The top cover of a robot's neck surrounds an upward-looking camera; take the lens axis and the seam with the neck shell below as datums. The lens barrel, 22 mm across, rises 15 mm above the seam. Round it go a lamp ring of 44 mm and an 83 mm surround that stands on a floor 6 mm above the seam, with three screws on a 30 mm radius. A steel plate 16.6 mm below the seam has two 7.2 mm holes, 16 mm behind the axis and 26 mm out. The shell is 185 mm wide and ends 73 mm behind the axis. It slides in from the rear after the cap is on, and carries an inward ledge round its rear as far as 23.5 mm ahead of the axis. The ledge reaches 7.5 mm in from the shell's outside. It is 3.9 mm thick at the rear and thins by 0.6 degrees on each face, to about 2 mm near its front end. The seam between them must stay even, with no visible screws. In front, the screen's back limits the cap: it slopes down forward at 40 degrees and crosses the seam's level 77 mm ahead of the axis. 4,000 a year.

The seam stays even only if one neighbour sets it. So the shell fixes the cap's height, and the steel plate only centres it. The cap is a 2.5 mm ABS moulding, painted.

Two pins of crossed ribs drop into the plate's holes and centre the opening on the lens. Their shoulders carry the cap until the shell arrives, then stand 2 mm clear, so tolerances in the plate's height do not reach the seam. An error in the place of its holes still shifts the cap sideways, and shows as a step there.

Four ribs near the edge have throats that open to the rear. The shell's ledge slides into them and locks the cap without screws, with 0.05 mm of play beneath the ledge. A slide in the mould forms the throats.

A round recess takes the surround, with a sloping collar outside it. Its floor has a 34 mm hole for the lens and three screw holes from below. Ahead of the lens the top falls away at 8 degrees, and the front edge is cut to clear the screen's back.

The part in build123d (millimetres):

```python
"""Neck cap. x forward, y left, z up from the floor under the robot; the lens axis lies at x = 14.5, y = 0 and the seam at z = 1072."""

import math
from bisect import bisect
from collections import namedtuple
from functools import cache
from itertools import accumulate
from build123d import *

Plan = namedtuple("Plan", "rear front half mid n_rear n_front")
SIDES = (1, -1)  # left, right
THIN = 2.5
SEAM = 0.25  # each cover keeps this far from a seam's middle
LEAN = 0.8  # draft, in degrees, of covers that part along their widest line
CLEAR = {3: 3.4, 4: 4.5, 5: 5.5, 6: 6.6, 10: 10.5}


def pair(*spots):
    """Each (x, y, ...) on the left, then on the right."""
    return [(x, side * y, *rest) for side in SIDES for x, y, *rest in spots]


CAP_SEAM = 1072
FOOT = Plan(134, 208.5, 100, 168, 3, 2.4)
PART_X = FOOT.mid  # where the leaning sides have the plan's half width
NECK = Plan(-58.5, 176, 92.3, 60, 2.75, 0)
CAP_Z, CAP_EDGE, CREASE_X, CREASE = 1082, 8, 59, 8
EYE_X = 14.5
EYE_D = 83
MIC_R = 30
EYE_FLOOR = 1078
EYE_RIM = 1086
EYE_SCREWS = [(MIC_R * math.cos(math.radians(a)), MIC_R * math.sin(math.radians(a))) for a in (60, 180, 300)]
EYE_SEAT = 2  # floor left under the surround's screws
LEDGE, LEDGE_T, LEDGE_X, LEDGE_DRAFT, HOOK_PLAY = (1.2, 7.5), 3.9, 38, 0.6, 0.05  # from and to, inside the shell's outline; thickness at the rear; its front end
HOOKS = [((30, 85), (30, 77)), ((-51.6, 30), (-43, 30))]  # each rib's outer and inner end, on the left
CAP_PINS, CAP_PIN_HOLE, CAP_FLOAT = pair((EYE_X - 16, 26)), 7.2, 2
TILT = 40
HEAD_AT = Location((162.4, 0, 1052), (0, TILT, 0))
HEAD_BACK = -30
PLATE_T = 4
PLATE_BEND = -41
ARM_Z = (HEAD_AT * Pos(PLATE_BEND, 0, HEAD_BACK)).position.Z  # top of the neck plate's level arm


def arc(z, mid, tip, half, n, lean=0):
    """Half an oval, from its widest place round the tip and back; lean draws both sides in."""
    deep = tip - mid
    narrow = math.tan(math.radians(lean)) * abs(deep)
    turns = [k * math.pi / 400 for k in range(401)]
    rise = [math.sin(t) ** (2 / n) if 0 < k < 400 else 0 for k, t in enumerate(turns)]
    fine = [(mid + deep * r, (half - narrow * r) * math.copysign(abs(math.cos(t)) ** (2 / n), math.cos(t))) for t, r in zip(turns, rise)]
    run = [0, *accumulate(math.dist(a, b) for a, b in zip(fine, fine[1:]))]
    spots = [run[-1] * (k / 16 - 0.4 * math.sin(k * math.pi / 8) / (2 * math.pi) * (abs(deep) < 0.6 * half)) for k in range(1, 16)]
    inner = [[a + (b - a) * (s - run[i]) / (run[i + 1] - run[i]) for a, b in zip(fine[i], fine[i + 1])] for s in spots for i in [bisect(run, s) - 1]]
    ways = [Vector(way * deep, -narrow).normalized() * pace for way, pace in ((1, spots[0]), (-1, spots[0]))]
    return Edge.make_spline([Vector(x, y, z) for x, y in (fine[0], *inner, fine[-1])], ways, parameters=list(range(17)), scale=False)


def oval(z, rear, front, half, mid, n_rear, n_front, lean=0):
    """A plan's outline at height z. With n_front 0 the sides run on straight to a square front."""
    if n_front:
        return Wire([arc(z, mid, rear, half, n_rear, lean), arc(z, mid, front, half, n_front, lean)])
    slope = math.tan(math.radians(lean))
    start, end = half - slope * (PART_X - mid), half + slope * (front - PART_X)
    corners = [(mid, -start, z), (front, -end, z), (front, end, z), (mid, start, z)]
    return Wire([arc(z, mid, rear, start, n_rear, lean), *(Edge.make_line(a, b) for a, b in zip(corners, corners[1:]))])


def inside(plan, by):
    return plan._replace(rear=plan.rear + by, front=plan.front - by, half=plan.half - by)


def lofted(rows, lean=0):
    return Solid.make_loft([oval(*row, lean) for row in rows], ruled=len(rows) < 5)


def drum(plan, *levels, lean=0):
    """Straight-sided body through (z, distance inside the plan)."""
    return lofted([(z, *inside(plan, by)) for z, by in levels], lean)


def dished(plan, wide_z, flat_z, edge, wall, flat_n=None, lean=0):
    """A flat-ended body whose rounded edge reaches the plan at wide_z, with draft there, and runs 2 past it."""
    way, rows = math.copysign(1, flat_z - wide_z), []
    for angle in (10, 22, 34, 46, 58, 70, 80, 90):
        rise, out = math.cos(math.radians(angle)) / math.cos(math.radians(10)), math.sin(math.radians(angle))
        row = inside(plan, edge - (edge - wall) * out + 0.035 * rise * abs(flat_z - wide_z))
        full = (flat_n - plan.n_rear) * (1 - out) if flat_n else 0
        rows.append((wide_z + (flat_z - wide_z - way * wall) * rise, *row[:4], row.n_rear + full, row.n_front + full))
    return lofted([*rows, (wide_z - 2 * way, *inside(plan, wall - 0.05))], lean)


def block(x=(-600, 600), y=(-600, 600), z=(-600, 1400)):
    low = [min(v) for v in (x, y, z)]
    return Solid.make_box(*(max(v) - a for v, a in zip((x, y, z), low)), Plane(low))


def pillar(tip, way, length, d, draft=1):
    """A round boss or hole of diameter d at its tip, which widens by the draft along way."""
    plane = Plane(tip, z_dir=way)
    return Solid.make_cone(d / 2, d / 2 + length * math.tan(math.radians(draft)), length, plane) if draft else Solid.make_cylinder(d / 2, length, plane)


def rib(start, end, root_z, tip_z, t, draft=0.7):
    """A drafted rib along z between two points of the plan, t thick at its root."""
    with BuildSketch(Plane.XY.offset(root_z)) as root:
        SlotCenterPoint(((start[0] + end[0]) / 2, (start[1] + end[1]) / 2), end, t)
    with BuildSketch(Plane.XY.offset(tip_z)) as tip:
        SlotCenterPoint(((start[0] + end[0]) / 2, (start[1] + end[1]) / 2), end, t - 2 * abs(tip_z - root_z) * math.tan(math.radians(draft)))
    return Solid.make_loft([root.sketch.face().outer_wire(), tip.sketch.face().outer_wire()], True)


@cache
def cap_form(wall=0.0):
    crease = Location((CREASE_X, 0, CAP_Z - wall), (0, CREASE, 0)) * block(x=(-10, 300), z=(0, 60))
    return dished(NECK, CAP_SEAM, CAP_Z, CAP_EDGE, wall, lean=LEAN) - crease


def over_head_plane(gap=0.4):
    """All that lies beyond the flat of the head's back."""
    return HEAD_AT * block(z=(HEAD_BACK - gap, 300))


def eye_recess(wall=0.0):
    return pillar((EYE_X, 0, EYE_FLOOR - wall), (0, 0, 1), 20, EYE_D + 0.3 + 2 * wall)


LEDGE_Z = (CAP_SEAM + SEAM - LEDGE_T, CAP_SEAM + SEAM)


def ledge_wedge(play=0.0):
    """The ledge from the side: it thins toward the front, where its nose leads into the cap's hooks."""
    (low, high), slope = LEDGE_Z, math.tan(math.radians(LEDGE_DRAFT))
    rear, nose = NECK.rear - 6, LEDGE_X - 5
    fall = {x: slope * (x - NECK.rear) for x in (rear, nose, LEDGE_X)}
    with BuildPart() as wedge:
        with BuildSketch(Plane.XZ):
            Polygon((rear, low - play + fall[rear]), (LEDGE_X, low - play + fall[LEDGE_X]), (LEDGE_X, high - fall[LEDGE_X] - 0.6), (nose, high - fall[nose]), (rear, high - fall[rear]), align=None)
        extrude(amount=NECK.half + 10, both=True)
    return wedge.part


def eye_collar(wall=0.0):
    return pillar((EYE_X, 0, EYE_RIM - wall), (0, 0, -1), EYE_RIM - CAP_Z + 1, EYE_D + 3.5 - 2 * wall, 25)


def hook_throats():
    """The room for the shell's ledge in the cap's hooks."""
    return ledge_wedge(HOOK_PLAY) - drum(NECK, (LEDGE_Z[0] - 1, LEDGE[1] + 0.4), (LEDGE_Z[1] + 1, LEDGE[1] + 0.4), lean=LEAN)


def cap_pin(x, y):
    """A cross of ribs; the cap stands on its shoulders until the shell lifts it."""
    root, tip, half = EYE_FLOOR - THIN + 0.2, ARM_Z - PLATE_T - CAP_FLOAT, CAP_PIN_HOLE / 2 - 0.9
    return [rib((x - half, y), (x + half, y), root, tip, 2), rib((x, y - half), (x, y + half), root, tip, 2), rib((x - half - 2, y), (x + half + 2, y), root, ARM_Z + CAP_FLOAT, 2.2)]


with BuildPart() as cap:
    add(cap_form())
    add(cap_form(THIN), mode=Mode.SUBTRACT)
    add(block(z=(CAP_SEAM + SEAM, 1100)), mode=Mode.INTERSECT)
    add(over_head_plane(), mode=Mode.SUBTRACT)
    add([eye_collar(), eye_recess(THIN) & block(z=(1000, CAP_Z - 1))])
    add(eye_recess(), mode=Mode.SUBTRACT)
    add([part for at in CAP_PINS for part in cap_pin(*at)])
    room = cap_form(THIN / 2) + block(z=(1000, CAP_SEAM))
    add([(rib(*((x, side * y) for x, y in ends), CAP_Z, LEDGE_Z[0] - 3, 2) & room) - hook_throats() for ends in HOOKS for side in SIDES])
    with BuildSketch(Plane((EYE_X, 0, EYE_FLOOR))):
        Circle(17)
        with Locations(EYE_SCREWS):
            Circle(CLEAR[3] / 2)
    extrude(amount=-THIN, mode=Mode.SUBTRACT)
    add([pillar((EYE_X + x, y, EYE_FLOOR - EYE_SEAT), (0, 0, -1), 1, 6.5) for x, y in EYE_SCREWS], mode=Mode.SUBTRACT)

result = cap.part
```
